This block melts the filament in a 3D printer's hotend. Datum: the filament's axis at the underside of the cooled body; distances go down.

- Heat break: M6 x 1 thread from 3.9 to 8.6; above it a 3 mm neck, which must touch nothing, up to a 5 mm collar at 0.9.
- Nozzle: M6 x 1, screwed in from below, butting on the heat break at 8.6. Its thread ends at 15.1 and its hexagon begins at 16.6; the hexagon must never seat.
- Heater cartridge, 6 x 15 mm, 40 W, and sensor, 3 x 15 mm. Both must be replaceable and held firmly.

Stay 1.5 mm or more below the body. Working temperature is 230 °C, reached quickly. Users tighten the nozzle hot, and none of that torque may pass through the neck. 5,000 a year.

Quick heating asks for little metal that conducts well: 6061, left bright. The block is turned to 24 mm, 11.5 mm high, then milled to two flats 14 mm apart. A 14 mm spanner on the flats takes the nozzle's torque.

Its top lies 1.9 mm below the body. A 10 mm countersink, 2 mm deep, frees the neck down to the thread. The underside ends 3.2 mm above the nozzle's hexagon, so nozzle and heat break always meet first.

The two bores run from flat to flat, on either side of the thread, 6.5 and 7.8 mm from the axis. An M3 set screw from below holds each cartridge.

The small size has its price. Only 0.5 mm of metal is left between heater bore and thread, and about 0.25 mm beside the bore at the ends of the flats, so the set screw must be tightened with care. The lower edge has a 2.5 mm chamfer, and one flat has a sunk corner.

CAD program (FreeCAD, mm):

```python
"""Heater block.

Origin on the filament's axis at the block's underside, 13.4 below the brief's datum; Z points up.
BLOCK_Y, NOZZLE_Y and SEAL_Y are heights from a level that lies HALF (17.6) above that datum.
"""

import FreeCAD as App
import Part
from FreeCAD import Vector

SIDE = 35.2
HALF = SIDE / 2
M3 = 3
M6 = 6
BLOCK_D, BLOCK_FLAT, BLOCK_H, BLOCK_CHAMFER, BLOCK_Y = 24, 7, 11.5, 2.5, -31  # held by a 14 mm spanner while the nozzle is tightened
HEATER_D, HEATER_X, SENSOR_D, SENSOR_X, CARTRIDGE_Z = 6, -6.5, 3, 7.8, 7.3
STEP_X, STEP_Z, STEP_DEPTH, STEP_GROOVE = -1.4, 5.3, 1, 0.8
NOZZLE_Y = -39.2
CONE_H = 2
HEX_H = 3
UNDERCUT_L = 1.5
NOZZLE_THREAD = 6.5
NOZZLE_L = CONE_H + HEX_H + UNDERCUT_L + NOZZLE_THREAD
SEAL_Y = NOZZLE_Y + NOZZLE_L  # nozzle and heat break butt here and share the block's thread, about 5 each
FLANGE_T = 0.5
COLLAR_L = 0.4
NECK_L = 3
FLANGE_TOP = -HALF - SEAL_Y
BREAK_THREAD = FLANGE_TOP - FLANGE_T - COLLAR_L - NECK_L
DISH_D = M6 + 2 * (BLOCK_Y + BLOCK_H - SEAL_Y - BREAK_THREAD)  # the block is countersunk down to the thread, so that the neck stands free

block = Part.makeCone(BLOCK_D / 2 - BLOCK_CHAMFER, BLOCK_D / 2, BLOCK_CHAMFER)
block = block.fuse(Part.makeCylinder(BLOCK_D / 2, BLOCK_H - BLOCK_CHAMFER, Vector(0, 0, BLOCK_CHAMFER)))
block = block.common(
    Part.makeBox(BLOCK_D + 2, 2 * BLOCK_FLAT, BLOCK_H, Vector(-BLOCK_D / 2 - 1, -BLOCK_FLAT, 0))
)
dish_h = (DISH_D - M6) / 2
block = block.cut(Part.makeCylinder(M6 / 2, BLOCK_H))
block = block.cut(Part.makeCone(M6 / 2, DISH_D / 2, dish_h, Vector(0, 0, BLOCK_H - dish_h)))

for x, d in ((HEATER_X, HEATER_D), (SENSOR_X, SENSOR_D)):
    block = block.cut(
        Part.makeCylinder(d / 2, 2 * BLOCK_FLAT, Vector(x, -BLOCK_FLAT, CARTRIDGE_Z), Vector(0, 1, 0))
    )
    block = block.cut(Part.makeCylinder(M3 / 2, CARTRIDGE_Z, Vector(x, 0, 0)))


def corner(inset, depth, radius):
    box = Part.makeBox(
        BLOCK_D - 2 * inset,
        depth,
        BLOCK_H - 2 * inset,
        Vector(STEP_X + inset, -BLOCK_FLAT, STEP_Z - BLOCK_H + inset),
    )
    edges = [e for e in box.Edges if abs(e.tangentAt(e.FirstParameter).y) > 0.9]
    return box.makeFillet(radius, edges)


# Sunk corner of the flat, with a groove round it
step = corner(0, STEP_DEPTH, STEP_GROOVE + 0.1)
core = corner(STEP_GROOVE, STEP_DEPTH + STEP_GROOVE / 2, 0.1)
groove = corner(0, STEP_DEPTH + STEP_GROOVE / 2, STEP_GROOVE + 0.1).cut(core)

result = block.cut(step).cut(groove).removeSplitter()
Part.show(result)
```
